Four of these bars form a grate over the pump's inlet. They hold back lumps while rotating knives break them and rake the gaps clear. 80 a year.

Datum is the inside corner where the head's floor meets its upright back wall. The inlet is a 70 mm bore in the wall, centred 51 mm above the floor. The rotor's axis lies 75 mm ahead of the wall and 76 mm up. Its five knives are 9.5 mm thick, at 28 mm pitch, with a 68 mm tip radius; the spacers between them are 48 mm across. Each bar stands midway between two knives. Above the bars is a fixed blade whose underside passes through the rotor's axis and rises 20° toward the wall.

The pump passes 28 mm, so keep the gaps well under that, yet let 18 mm solids through. A stone caught by a knife's tip can press on a bar with 3.2 kN.

At 28 mm pitch, an 8 mm bar leaves a 20 mm gap. That stops what the pump cannot pass and lets 18 mm solids go. It also keeps 5 mm between a bar and the knives beside it.

Each bar is a flat blank, laser-cut from 8 mm 304 and welded to floor and wall. It stands 38 mm out from the wall. The knives then reach 31 mm into the grate, enough to clear it, while the bars stay 13 mm off the spacers. The top is cut at 20° to follow the fixed blade, with 5 mm of height between them.

Behind each bar I cut a notch 12 mm deep and 70 mm high, so slurry can spread sideways in front of the inlet. That leaves 26 mm of depth over a 70 mm span. With 3.2 kN in the middle and the ends taken as free, bending is about 62 MPa, well within 304.

The model, in build123d:

```python
"""Inlet bar. It stands on the floor across the inlet, and ends under the fixed blade, here called the comb; the slurry spreads behind it.

x runs toward the wall, y up, and z through the bar's thickness. The corner of floor and wall lies at x = -880, y = -186.
"""

import math
from build123d import *

AXIS_Z = 85
BACK_AT, BACK_T = 525, 12
CASING_AT = BACK_AT + BACK_T
CASING_L = 60
PIPE_D, PIPE_WALL, ELBOW_R = 76, 3, 95
PIPE_BORE = PIPE_D - 2 * PIPE_WALL
NECK_L = 65
FLANGE_T = 10
GASKET_GAP = 2
FLANGE_AT = CASING_AT + CASING_L + NECK_L
ELBOW_AT = FLANGE_AT + 2 * FLANGE_T + GASKET_GAP
RISER_AT, RISER_TOP = ELBOW_AT + ELBOW_R, AXIS_Z - ELBOW_R
RISER_L = 30
SHELL_T = 6
FLOOR_T = 6
BOTTOM_Z = -192
BACK_Y = -RISER_AT - ELBOW_R
INLET_Z = RISER_TOP - RISER_L - ELBOW_R
ROTOR = (-955, -110)
COMB_RISE = 20
INLET_BAR_T = 8
INLET_BAR_REACH = 38
INLET_RELIEF = 12

wall, floor = BACK_Y - SHELL_T, BOTTOM_Z + FLOOR_T
front = wall - INLET_BAR_REACH
top = [(y, ROTOR[1] + (y - ROTOR[0]) * math.tan(math.radians(COMB_RISE)) - 5) for y in (wall, front)]
with BuildPart() as p:
    with BuildSketch():
        Polygon((front, floor), (wall, floor), *top, align=None)
        with Locations((wall, INLET_Z)):
            RectangleRounded(2 * INLET_RELIEF, PIPE_BORE, 8, mode=Mode.SUBTRACT)
    extrude(amount=INLET_BAR_T)

result = p.part
```
